- Carries the drive of a micro servo to its output wheel, at about 310 rpm, on a fixed, hardened 1.2 mm pin.
- Measure heights from the gear deck. A lower gear on the same pin ends at 2.05 mm; the ceiling is at 5.95 mm.
- Input: a 9-tooth pinion with free teeth from 1.75 to 3.45 mm, 14 N at stall. Under it is its own wheel, 9.42 mm across, up to 1.75 mm.
- Output: a 30-tooth wheel from 3.55 to 5.75 mm, 45 N at stall.
- Both mates turn on one axis, 5.7 mm from the pin. Module 0.3, 20 degrees; the 9-tooth pinion's profile is shifted by +0.4 module, the output wheel's by -0.4.
- Stall happens whenever a robot's leg is blocked, and teeth must not strip.
- 200,000 a year, greased.

45 N on a module 0.3 tooth decides nearly everything here. Over the output wheel's 2.2 mm face it makes about 230 MPa at the pinion's root, more than three times what acetal stands. The gear is therefore 42CrMo4, metal injection moulded with wheel and pinion in one piece, then reamed and hardened.

The centre distance gives 38 teeth to a pair, so the wheel has 29 and the pinion 8. The wheel is 1.1 mm wide and lies 0.35 mm clear of the wheels above and below it. The pinion runs on for another 2.7 mm, past the whole face of the output wheel, and ends 0.05 mm under the ceiling.

The bore is 1.22 mm, for 0.02 mm of play on the pin, and leaves 0.33 mm of steel under the pinion's roots. The pinion's upper tips are chamfered by 0.15 mm, because the output wheel comes down over them in assembly.

The part in build123d (millimetres):

```python
"""Third gear. Its wheel stands on z = 0, which lies 2.1 mm above the gear deck.

The levels below count from the servo's bottom face, with the deck at 17.2.
"""

import math
from build123d import *

COVER_H = 5.7
MIDDLE_H = 10.8
SPIGOT_H = 0.7
LOW_SEAM = COVER_H
HIGH_SEAM = LOW_SEAM + MIDDLE_H
DECK_TOP = HIGH_SEAM + SPIGOT_H
STAGES = [(8, 28, 0.6), (8, 30, 0.6), (9, 29, 1.1), (8, 30, 2.2)]
MODULE, PRESSURE_ANGLE = 0.3, 20
PINION, WHEEL = (0.4, 0.95, 0.3, 0), (-0.4, 1.1, 0.5, 0.035)
FIRST_WHEEL = (-0.5, *WHEEL[1:])  # shifted further, for more backlash and root clearance at the motor's pinion
DEDENDUM = 1.25
END_PLAY = 0.05
END_FLOAT = 0.15
WHEEL_GAP = 0.35
RUNNING_GAP = 0.15
THRUST_H = 0.15
WHEEL_Z = [DECK_TOP + THRUST_H + END_PLAY + sum(stage[2] + WHEEL_GAP for stage in STAGES[:k]) for k in range(4)]
LEDGE_Z = WHEEL_Z[3] + STAGES[3][2] + RUNNING_GAP
PINION_TOP = [WHEEL_Z[2] - END_PLAY, WHEEL_Z[3] - END_FLOAT + END_PLAY, LEDGE_Z]
PIN_D = 1.2
SLIP = 0.02
EASE = 0.15
BUSH_BORE = 1.5
GEAR_BORE = [PIN_D + SLIP, BUSH_BORE, PIN_D + SLIP]
HUB_D, HUB_L = 2.3, [0, WHEEL_Z[1] - END_PLAY - DECK_TOP, 0]  # only the second gear has a hub; this one, the third, has none
DOWN = (Align.CENTER, Align.CENTER, Align.MAX)


def tip_diameter(teeth, form):
    """Outside diameter of a pinion or wheel."""
    shift, addendum, _, _ = form
    return MODULE * (teeth + 2 * shift + 2 * addendum)


def gear_outline(teeth, form):
    """Involute spur teeth with rounded roots, the first one on +x."""
    shift, _, root_radius, thinning = form
    pressure, pitch_r, step = math.radians(PRESSURE_ANGLE), MODULE * teeth / 2, 2 * math.pi / teeth
    base_r, root_r, tip_r = pitch_r * math.cos(pressure), pitch_r + MODULE * (shift - DEDENDUM), tip_diameter(teeth, form) / 2
    thickness = MODULE * (math.pi / 2 + 2 * shift * math.tan(pressure)) - thinning

    def flank(r, k, side):
        roll = math.acos(min(base_r / r, 1))
        angle = k * step + side * (thickness / 2 / pitch_r + math.tan(pressure) - pressure - math.tan(roll) + roll)
        return r * math.cos(angle), r * math.sin(angle)

    with BuildSketch() as outline:
        with BuildLine():
            for k in range(teeth):
                for side in (-1, 1):
                    ThreePointArc(*[flank(r, k, side) for r in (base_r, 0.6 * base_r + 0.4 * tip_r, tip_r)])
                    Line(flank(root_r, k, side), flank(base_r, k, side))
                RadiusArc(flank(tip_r, k, -1), flank(tip_r, k, 1), -tip_r)
                RadiusArc(flank(root_r, k, 1), flank(root_r, k + 1, -1), -root_r)
        make_face()
        fillet(outline.vertices().group_by(SortBy.DISTANCE)[0], MODULE * root_radius)
    return outline.sketch


k = 2

(_, wheel_teeth, width), (pinion_teeth, _, _) = STAGES[k : k + 2]
length = PINION_TOP[k] - WHEEL_Z[k]
with BuildPart() as gear:
    extrude(gear_outline(pinion_teeth, PINION), length)
    tip_r = tip_diameter(pinion_teeth, PINION) / 2
    with BuildSketch(Plane.XZ):
        Polygon((tip_r - EASE, length), (tip_r + EASE, length - 2 * EASE), (tip_r + EASE, length), align=None)
    revolve(axis=Axis.Z, mode=Mode.SUBTRACT)
    extrude(gear_outline(wheel_teeth, WHEEL if k else FIRST_WHEEL), width)
    if HUB_L[k]:
        Cylinder(HUB_D / 2, HUB_L[k], align=DOWN)
    with Locations(Plane.XY.offset(length), Plane((0, 0, -HUB_L[k]), z_dir=(0, 0, -1))):
        CounterSinkHole(GEAR_BORE[k] / 2, GEAR_BORE[k] / 2 + EASE, length + HUB_L[k], 90)

result = gear.part
```
